- Ties two neighbouring screw terminals together, and comes off when the fitter wants them separate. It carries a few milliamps, but the screws are on the alternator's 230 V circuit and are live while it turns.
- Datum: midway between the two screws, which stand 9.5 mm apart on flat brass faces in one plane.
- Screws: M3.5, each with a captive 7.4 mm square washer. They are loosened, not taken out.
- A wall 1.5 mm thick stands between the screws and runs 8 mm inward and outward of them. Two more walls have their faces 8.75 mm to either side of the datum.
- Only the outward side is open, with 23 mm of room from the screws' line.
- Lugs may share the same screws.
- Damp air, vibration, bare fingers.
- One per unit, 20,000 a year.

With the screws left in place, the plate has to slide out sideways, so it is a double fork open on the inward side. Each fork's slot is 3.7 mm wide and passes an M3.5 thread.

A 2.6 mm slot down the middle straddles the wall. It ends 9.3 mm outward of the screws, 1.3 mm past the end of the wall, and the bridge beyond it joins both halves.

The plate is 17 mm wide, which leaves at least 0.25 mm to each outer wall. Its nose tapers to 3.2 mm and stands 13.7 mm out, far enough beyond the walls to pinch. That leaves 5.7 mm of bare metal outside them, live at 230 V while the alternator turns, so the fitter must stop the machine before touching the plate or its screws. After 6.9 mm of travel it is clear of the washers, with the nose 20.6 mm out.

The current is trivial, so thickness is a matter of handling: 0.5 mm brass stays flat and leaves thread for a lug. One blanking stroke makes it; nickel keeps the contact faces clean.

CAD program (CadQuery, mm):

```python
"""Shorting plate."""

import cadquery as cq

POLE_PITCH = 9.5
SCREW_HOLE = 3.7
WASHER_HOLE = 3.1
PLATE_T, PLATE_W, PLATE_TIP, PLATE_SLOT, PLATE_R = 0.5, 17, 3.2, 2.6, 0.3
PLATE_NOSE, PLATE_NOTCH, PLATE_SHOULDER, PLATE_END = -13.7, -9.3, -6.8, 3.2  # along x from the screws

half = [
    (PLATE_NOSE, PLATE_TIP / 2),
    (PLATE_SHOULDER, PLATE_W / 2),
    (PLATE_END, PLATE_W / 2),
    (PLATE_END, PLATE_SLOT / 2),
    (PLATE_NOTCH, PLATE_SLOT / 2),
]

plate = (
    cq.Workplane("XY")
    .polyline(half + [(x, -y) for x, y in reversed(half)])
    .close()
    .extrude(PLATE_T)
    # fork
    .pushPoints([(PLATE_END, POLE_PITCH / 2), (PLATE_END, -POLE_PITCH / 2)])
    .slot2D(2 * PLATE_END + SCREW_HOLE, SCREW_HOLE)
    .cutThruAll()
    .edges("|Z")
    .filter(lambda e: abs(e.Center().x) > WASHER_HOLE / 2 + PLATE_R)
    .fillet(PLATE_R)
)

result = plate
```
